A leg hangs from the end of a slide's moving plate and catches a hard button on the fixed half each time the tool returns. Datum: the plate's end face, and the floor of a pocket in its underside.

- The pocket is 2 mm deep, 24.5 long and 12.3 wide, and opens at the plate's end. Its two inner corners have a radius of 3.5 mm.
- An M6 screw of class 12.9 comes down 16 mm in from the end and stands 11 mm out of the floor. A 5 mm dowel stands 6 mm out, 6 mm in from the end.
- The button, 9.4 mm across, has its centre 42.5 mm below the floor; its face must be met 11.5 mm in from the end.
- The button pushes outward with up to 1.75 kN.
- Room: 55 mm below the floor.
- The place is dry and dusty.
- Two per slide, 600 a year.

The push at the bottom tries to tip the leg outward about its heel, at the plate's end. So the leg is an L whose foot reaches 24 mm inward, to the screw: 1.75 kN x 42.5 mm / 16 mm = 4.65 kN, well under the 14 kN or so that such a screw is tightened to.

The post is 12 x 11.5 mm. Just below the foot it bends with 1.75 kN x 30.5 mm, about 200 MPa. That calls for 42CrMo4, bought as bar at 30 HRC and milled as it is, so nothing warps afterwards. It is nickel plated.

A radius of 3.5 mm joins post and foot, where the bending is greatest. The foot is 12 mm thick and tapped right through for the 11 mm of screw. The dowel's hole is 5.05 mm, a slip fit, so the leg comes off by hand. At 47 mm long, the post covers the button to within 0.2 mm.

The part in OpenSCAD (millimetres):

```openscad
// Stop leg. Its origin is the middle of the top edge of its outer face.

$fn = 96;

M6_d = 6;
corner = 3; // upright corners, 45 degrees
edge = 0.5; // edges and lead-ins, 45 degrees
drill_angle = 140;
drill_past = 2; // full drill diameter beyond a tap or reamer
ream_stock = 0.2; // on the diameter
dowel_d = 5; // tolerance m6
dowel_length = 12;
slip_d = dowel_d + 0.05; // the hole that it locates
slip_depth = dowel_length / 2 + 1;
leg_width = 12;
leg_height = 47;
leg_thick = 11.5;
foot_length = 24;
foot_thick = 12;
foot_r = 3.5;
leg_corner = 1;
leg_screw_x = -16; // from its outer face
leg_dowel_x = -6;
eps = 0.01;

function drill_point(d) = d / 2 / tan(drill_angle / 2);

// A plain hole with its lead-in, down from z = 0.
module bore(d, depth, lead) {
    rotate_extrude()
        polygon([
            [0, -depth],
            [d / 2, -depth],
            [d / 2, -lead],
            [d / 2 + lead + eps, eps],
            [0, eps]
        ]);
}

module drilled(d, depth) {
    rotate_extrude()
        polygon([
            [0, -depth - drill_point(d)],
            [d / 2, -depth],
            [d / 2, eps],
            [0, eps]
        ]);
}

module dowel_hole(d, depth) {
    drilled(dowel_d - ream_stock, depth + drill_past);
    bore(d, depth, edge);
}

module outline() {
    offset(r = -foot_r) offset(delta = foot_r) {
        translate([-leg_thick, -leg_height]) square([leg_thick, leg_height]);
        translate([-foot_length, -foot_thick]) square([foot_length, foot_thick]);
    }
}

module leg() {
    difference() {
        rotate([90, 0, 0])
            linear_extrude(height = leg_width, center = true) outline();

        for (y = [-leg_width / 2, leg_width / 2]) {
            // upright corners of the foot
            translate([-foot_length, y, -foot_thick - eps])
                cylinder(r = corner, h = foot_thick + 2 * eps, $fn = 4);
            // lower edges of the leg
            translate([-leg_thick - eps, y, -leg_height])
                rotate([0, 90, 0])
                    cylinder(r = leg_corner, h = leg_thick + 2 * eps, $fn = 4);
        }

        translate([leg_screw_x, 0, 0]) bore(M6_d, foot_thick + foot_r, edge);
        translate([leg_dowel_x, 0, 0]) dowel_hole(slip_d, slip_depth);
    }
}

leg();
```
